This is the second of four segments in a survey drone's right wing, from y 342 to y 576 off the centreline. x runs aft from the nose, z up.

- Section: leading edge x 309.3 at the inner end and 313.1 at the outer, trailing edge x 540, chord line z 198; 11.5% thick with 3.6% camber, going to 11.0% and 3.3%.
- A 12 mm carbon spar passes right through at x 372, z 206.5, and carries the bending.
- The inner neighbour has a 3 × 2.5 mm peg at x 455, z 206. The outer one has a slot for such a peg there.
- The aileron starts at y 484.5 and needs 0.5 mm free beside that end. Its hinge is at x 497, z 202, and it needs 2.5 mm in front of that. Its 2 mm rod ends at y 479.5 and is held here.
- Three 1.1 mm servo wires come in at x 392; from y 530 they swing aft, and they leave at x 420.

At 4 g the segment lifts 14 N. Mass matters most. 100 a year.

Fourteen newtons on a segment that a spar already carries calls for the thinnest skin that keeps its shape: 0.7 mm of sintered PA12. It is printed standing on its inner rib, so that the aerofoil lies in the layers.

Five ribs of 0.8 mm, 58.5 mm apart, hold the skin. Their windows leave a 2.6 mm rim; they let the powder out and the servo wires through. At each rib a 16.5 mm collar, webbed to both skins, passes the lift to the spar. The spar slides in dry through a 12.2 mm bore, and glue enters each collar by a 2 mm hole from below, so none is scraped off on the way.

The spar places the segment. The inner peg therefore gets a slot with 0.5 mm more room each way along x, and only stops the segment turning. The aileron's cut-out has its own 0.7 mm front wall, and a solid seat beside it takes the last 4.5 mm of the hinge rod.

The part in build123d (millimetres):

```python
"""Right wing middle."""

import math
from bisect import bisect
from functools import cache
from build123d import *

SKIN = 0.7
RIB = 0.8
WING_RIM = 2.6
EDGE = 1.0  # thickness of every trailing edge
FIT = 0.2  # play of printed bores and pockets
LEAD_IN = 0.4
PEG_D, PEG_L = 3, 2.5  # locating pegs at the glued seams
PEG_FLOAT = 0.5  # one peg or the spar places a seam; the other pegs lie in slots that point at it, with this much more room each way
WING = [
    (74, 305, 540, 0, 0.12, 0.04),
    (817, 317, 540, 0, 0.105, 0.03),
    (850, 320, 541, 1, 0.10, 0.028),
    (885, 333, 544, 4, 0.09, 0.024),
    (920, 357, 548, 13, 0.075, 0.018),
    (940, 381, 550, 21, 0.06, 0.01),
    (950, 405, 551, 25, 0.04, 0.005),
    (955, 440, 551, 27, 0.02, 0),
]
WING_Z = 198
WING_SEAMS = (WING[0][0], 342, 576, WING[1][0])
ROOT_Y = WING_SEAMS[0]
SPAR_X = 372
SPAR_Z = 206.5
SPAR_D = 12
SPAR_L = 570
SPAR_Y, GLUE_HOLE = ROOT_Y + 1, 2  # the spar bottoms in the outer segment and ends short of the root's face
SPAR_END = SPAR_Y + SPAR_L
COLLAR_D = 16.5
COLLAR_L = 5
COLLAR_WEB = 5
WING_FLOAT = 0.9  # the room each way that oblong() gives unless told; the peg's slot here takes PEG_FLOAT instead
REAR_X = 455
REAR_Z = 206
WING_WINDOWS = [(300, 363), (381, 449), (461, 485)]
AILERON_X = 497
AILERON_Z = 202
AILERON_SPAN = (484, 781)
ROD_D = 2
HINGE_GAP = 2.5
ROD_SEAT = 5


def block(x, y, z):
    """A box from its three ranges."""
    x, y, z = sorted(x), sorted(y), sorted(z)
    return Solid.make_box(x[1] - x[0], y[1] - y[0], z[1] - z[0], Plane((x[0], y[0], z[0])))


def about(centre, size):
    return centre - size / 2, centre + size / 2


def spread(pair, by):
    return pair[0] - by, pair[1] + by


def rod(d, start, way, length):
    return Solid.make_cylinder(d / 2, length, Plane(start, z_dir=way))


def bore(d, mouth, way, depth):
    """A hole with a lead-in at its mouth."""
    lead = Solid.make_cone(d / 2 + LEAD_IN + 0.1, d / 2, LEAD_IN + 0.1, Plane(Vector(mouth) - Vector(way) * 0.1, z_dir=way))
    return rod(d, mouth, way, depth).fuse(lead)


def oblong(d, mouth, way, depth, room=WING_FLOAT, along=(1, 0, 0)):
    """A hole that is drawn out to both sides, for what must float that way."""
    with BuildSketch() as outline:
        SlotCenterToCenter(2 * room, d)
    return Solid.extrude(Plane(mouth, x_dir=along, z_dir=way) * outline.face(), Vector(way) * depth)


def peg(foot, way):
    body = rod(PEG_D, Vector(foot) - Vector(way) * 0.5, way, PEG_L + 0.5)
    return body.chamfer(LEAD_IN, None, body.faces().sort_by(Axis(foot, way))[-1].edges())


X, Y, Z = Vector(1, 0, 0), Vector(0, 1, 0), Vector(0, 0, 1)
ALL = (-1500, 1500)


def blend(rows, at):
    """The row at a station, on curves that pass through the given rows and never overshoot them."""
    rates = [[(v - u) / (b[0] - a[0]) for u, v in zip(a, b)] for a, b in zip(rows, rows[1:])]
    slopes = [rates[0], *([2 * p * q / (p + q) if p * q > 0 else 0 for p, q in zip(a, b)] for a, b in zip(rates, rates[1:])), rates[-1]]
    k = min(max(bisect([r[0] for r in rows], at) - 1, 0), len(rows) - 2)
    h = rows[k + 1][0] - rows[k][0]
    t = (at - rows[k][0]) / h
    return [(1 + 2 * t) * (1 - t) ** 2 * a + t * (1 - t) ** 2 * h * p + t * t * (3 - 2 * t) * b + t * t * (t - 1) * h * q for a, b, p, q in zip(rows[k], rows[k + 1], slopes[k], slopes[k + 1])]


def stations(first, last, count, crowd=1):
    return [first + (last - first) * (k / count) ** crowd for k in range(count + 1)]


def foil_row(rows, at):
    """Straight from the first row to the second, then curving into the tip."""
    at = abs(at)
    if at > rows[1][0]:
        return blend(rows, at)
    return [a + (b - a) * (at - rows[0][0]) / (rows[1][0] - rows[0][0]) for a, b in zip(*rows[:2])]


def half_thickness(row, u):
    """NACA four-digit thickness at the part u of the chord, opened to a printable trailing edge."""
    return 5 * row[4] * (row[2] - row[1]) * (0.2969 * u**0.5 - 0.126 * u - 0.3516 * u**2 + 0.2843 * u**3 - 0.1036 * u**4) + EDGE / 2 * u


def foil_point(row, u, height):
    """The point at a height above the camber line."""
    _, front, back, rise, _, camber = row
    run = 0.4 if u < 0.4 else 0.6
    lean = math.atan(2 * camber * (0.4 - u) / run**2)
    return Vector(front + (back - front) * u - height * math.sin(lean), rise + (back - front) * camber * (1 - ((u - 0.4) / run) ** 2) + height * math.cos(lean))


def foil_section(rows, at, depth=0, round_nose=False):
    """The aerofoil in the plane z = at, x aft and y toward its upper side, a depth under its surface. Inside, a slim nose ends in a flat."""
    row, near = foil_row(rows, at), [foil_row(rows, at + step) for step in (-0.5, 0.5)]
    chord = row[2] - row[1]

    def under(run, side):
        u = max(run * run, 1e-12)
        lean = math.atan2(half_thickness(row, u + 1e-7) - half_thickness(row, u), 1e-7 * chord)
        moved = [foil_point(r, u, side * half_thickness(r, u)) for r in near]
        deep = depth * math.hypot(1, (moved[1] - moved[0]).dot(Vector(-math.sin(lean), side * math.cos(lean))))
        return u + deep * math.sin(lean) / chord, half_thickness(row, u) - deep * math.cos(lean)

    def closes(inside, outside):
        for _ in range(20):
            middle = (inside + outside) / 2
            inside, outside = (middle, outside) if under(middle, 1)[1] + under(middle, -1)[1] > 0.8 else (inside, middle)
        return inside

    def point(run, side):
        u, height = under(run, side)
        return foil_point(row, u, side * height) + Z * at

    if depth <= 0 or round_nose:
        runs = stations(0, closes(0.55, 1) if depth > 0 else 1, 14)
        points = [point(t, 1) for t in runs[::-1]] + [point(t, -1) for t in runs[1:]]
        return Wire([Edge.make_spline(points, parameters=list(range(len(points)))), Edge.make_line(points[-1], points[0])])
    runs = stations(closes(0.55, 0), closes(0.55, 1), 14)
    upper, lower = [point(t, 1) for t in runs[::-1]], [point(t, -1) for t in runs]
    sides = [Edge.make_spline(side, parameters=list(range(len(side)))) for side in (upper, lower)]
    return Wire([sides[0], Edge.make_line(upper[-1], lower[0]), sides[1], Edge.make_line(lower[-1], upper[0])])


def foil(rows, plane, places, depth=0):
    return Solid.make_loft([plane * foil_section(rows, at, depth) for at in places], ruled=len(places) < 4)


WING_PLANE = Plane((0, 0, WING_Z), x_dir=X, z_dir=-Y)


def peg_slot(place, way, along=X):
    return oblong(PEG_D + FIT, place, way, PEG_L + 0.5, PEG_FLOAT, along)


AILERON_HINGE = Plane((AILERON_X, 0, AILERON_Z), x_dir=X, z_dir=Y)


def foil_room(rows, plane, places, ribs, windows, rim, solid=(), skin=SKIN):
    """The room in a panel: its bays, and the windows through the ribs. ribs: stations; windows: ranges of x; solid: what stays."""
    reach = (min(ribs) - 1.5, min(max(ribs) + 1.5, max(places) + 1.5))
    through = foil(rows, plane, reach, rim)
    with BuildPart() as room:
        add(foil(rows, plane, places, skin))
        add([plane * block(ALL, ALL, about(at, RIB * (2 if at in (min(places), max(places)) else 1))) for at in ribs], mode=Mode.SUBTRACT)
        add([through & block(x, ALL, ALL) for x in windows])
        for boss in solid:
            add(boss, mode=Mode.SUBTRACT)
    return room.part


def wing_segment(k, solid=()):
    """A left wing segment with five ribs, whose collars for the spar are webbed to both skins; it is pegged to the next.
    The spar goes in dry, and each collar is glued through a hole from below."""
    span = WING_SEAMS[k : k + 2]
    ribs = stations(*span, 4)
    seats = [(y, COLLAR_L * (2 if y in span else 1)) for y in ribs if y < SPAR_END]  # half of an end rib's lies beyond the seam
    collars = [rod(COLLAR_D, (SPAR_X, length / 2 - y, SPAR_Z), -Y, length) for y, length in seats]
    webs = [block(about(SPAR_X, COLLAR_WEB), about(-y, length), ALL) for y, length in seats]
    if span[1] > SPAR_END:  # the spar's blind seat
        collars.append(rod(SPAR_D + 2, (SPAR_X, -seats[-1][0], SPAR_Z), -Y, SPAR_END + 1.2 - seats[-1][0]))
    glue_holes = [rod(GLUE_HOLE, (SPAR_X, -min(max(y, span[0] + COLLAR_L / 2), span[1] - COLLAR_L / 2), SPAR_Z), -Z, 20) for y, _ in seats]
    notch = AILERON_HINGE * block((-HINGE_GAP, 60), ALL, [-y for y in AILERON_SPAN])
    notch_wall = AILERON_HINGE * block((-HINGE_GAP - SKIN, 60), ALL, [-y for y in spread(AILERON_SPAN, SKIN)])
    bearings = AILERON_HINGE * block(about(0, 5), ALL, [-y for y in spread(AILERON_SPAN, ROD_SEAT + 1.5)])
    with BuildPart() as segment:
        add(foil(WING, WING_PLANE, span))
        add(foil_room(WING, WING_PLANE, span, ribs, WING_WINDOWS, WING_RIM, [*collars, *webs, notch_wall, bearings, *solid]), mode=Mode.SUBTRACT)
        add([bore(SPAR_D + FIT, (SPAR_X, -span[0], SPAR_Z), -Y, SPAR_END - span[0]), *glue_holes], mode=Mode.SUBTRACT)
        add(peg((REAR_X, -span[1], REAR_Z), -Y))
        if k:
            add(peg_slot((REAR_X, -span[0], REAR_Z), -Y), mode=Mode.SUBTRACT)
            add(notch, mode=Mode.SUBTRACT)
            add(rod(ROD_D + FIT, (AILERON_X, ROD_SEAT - AILERON_SPAN[0], AILERON_Z), -Y, 400), mode=Mode.SUBTRACT)
    return segment.part


@cache
def make_left_wing_middle():
    return wing_segment(1)


part = make_left_wing_middle()
plane = Plane.XZ

with BuildPart() as mirrored:
    mirror(part, about=plane)

result = mirrored.part
```
